A curved door on a delivery robot hangs from one horizontal piece that joins it to its pivot. Distances are from the pivot's axis, heights from the underside of the deck above.

- The door is ABS, 3 thick, with its inner face at radius 217. It spans 55° to each side of its middle and, with this piece, weighs about 0.8 kg.
- The pivot is a steel spigot of 15.9 diameter. Friction linings of 32 diameter clamp this part from above and below with 600 N, and let it slip at 4.5 N m. The upper lining's face is 22 below the deck.
- In front, the part passes through a slot that runs from 20 to 29 below the deck.
- A sensor magnet, 14 wide radially, is bonded on top at radius 112, on the door's middle line.
- Someone may rest a hand on the door: 50 N downward.
- The gap under the door is only 3, and its own weight must not close it. Under a hand the door may touch down.
- 200 a year.

The slot is 9 mm high, so the arm has to be flat and thin. I laser cut it from 5 mm aluminium 5052, without any bend, which leaves 2 mm above and below it in the slot.

If the middle spoke alone took a hand's 50 N, its root would see 50 × 191 = 9.6 N m. At 24 × 5 mm that gives 96 MPa, about half of what this sheet stands. In fact three spokes share the load, at 0 and 42° to each side. Under the door's own 8 N the arm then bends less than 0.5 mm.

They end in an arc 20 mm wide that follows the door over 51° to each side. Its outer edge is at 216.9 mm and leaves 0.1 mm for adhesive. The long joint spreads the load and keeps the thin door in its curve.

Round the pivot a disc of 52 mm gives the 32 mm linings a full, flat seat. The hole is drilled to 16 mm, as it turns on the spigot whenever the clutch slips. The middle spoke carries the magnet.

The model, in build123d:

```python
"""Door arm. Three spokes from the hub to the arc that the door is bonded to.
z = 0 is the arm's underside, 27 below the deck; the door's middle lies toward -x."""

from build123d import *

DOOR_R = 220
DOOR_T = 3
DOOR_HALF = 55
ARM_T = 5
SPIGOT_D = 16


def pierced(outline, *holes):
    """An outline less round holes, given as (diameter, places)."""
    with BuildSketch() as sketch:
        add(outline)
        for diameter, places in holes:
            with Locations(*places):
                Circle(diameter / 2, mode=Mode.SUBTRACT)
    return sketch.sketch


def plate(outline, thickness, *holes):
    with BuildPart() as flat:
        extrude(pierced(outline, *holes), amount=thickness, dir=(0, 0, 1))
    return flat.part


PANE_R = DOOR_R - DOOR_T - 0.1

with BuildSketch() as outline:
    with BuildLine() as arc:
        CenterArc((0, 0), PANE_R - 10, 180 - DOOR_HALF + 4, 2 * DOOR_HALF - 8)
    SlotArc(arc.edges()[0], 20)
    Circle(26)
    for angle in (-42, 0, 42):
        with Locations(Rot(0, 0, angle) * Pos(-102, 0)):
            Rectangle(204, 24)

result = plate(outline.sketch, ARM_T, (SPIGOT_D, [(0, 0)]))
```
